- A cable reel's frame has an upright steel hoop at each end. Four of these rails join the hoops, and people carry the reel by them.
- The hoops are 18 mm round tube of mild steel, and their axes are 640 mm apart.
- Each rail meets both hoops square on, axis to axis. The hoop is straight there for only 9 mm to one side of the rail's axis; then its bend begins.
- Worst load: the whole reel, 26 kg, lifted by the middle of one rail.
- On deck and quay, in salt spray.
- Yearly need: 80.

Lifting by one rail puts 26 × 9.81 = 255 N at mid-span. With no help from the end joints, the bending moment is 255 × 640 / 4 = 40,800 N mm.

A 16 × 2 mm steel tube has a section modulus of 275 mm³ and sees 148 MPa, safe for S235. With a 1 mm wall it would see 245 MPa and could bend for good.

The 16 mm diameter also keeps the joint on the straight part of the hoop, which allows 9 mm from the axis, and it is thin enough to grip.

The tube is sawn to 632 mm, then notched at both ends to the hoop's 9 mm radius. It sits on the hoop all round, with no gap to fill, and is welded there. Mild steel suits the hoops, and the finished frame is powder coated against salt.

CAD program (CadQuery, mm):

```python
"""Frame rail."""

import cadquery as cq

FRAME_L = 640
FRAME_TUBE = 18
FRAME_WALL = 2
RAIL_D = 16

hoops = (
    cq.Workplane("XY")
    .workplane(offset=-RAIL_D)
    .pushPoints([(-FRAME_L / 2, 0), (FRAME_L / 2, 0)])
    .circle(FRAME_TUBE / 2)
    .extrude(2 * RAIL_D)
)

rail = (
    cq.Workplane("YZ")
    .workplane(offset=-FRAME_L / 2)
    .circle(RAIL_D / 2)
    .circle(RAIL_D / 2 - FRAME_WALL)
    .extrude(FRAME_L)
    .cut(hoops)  # coped to the hoops
)

result = rail
```
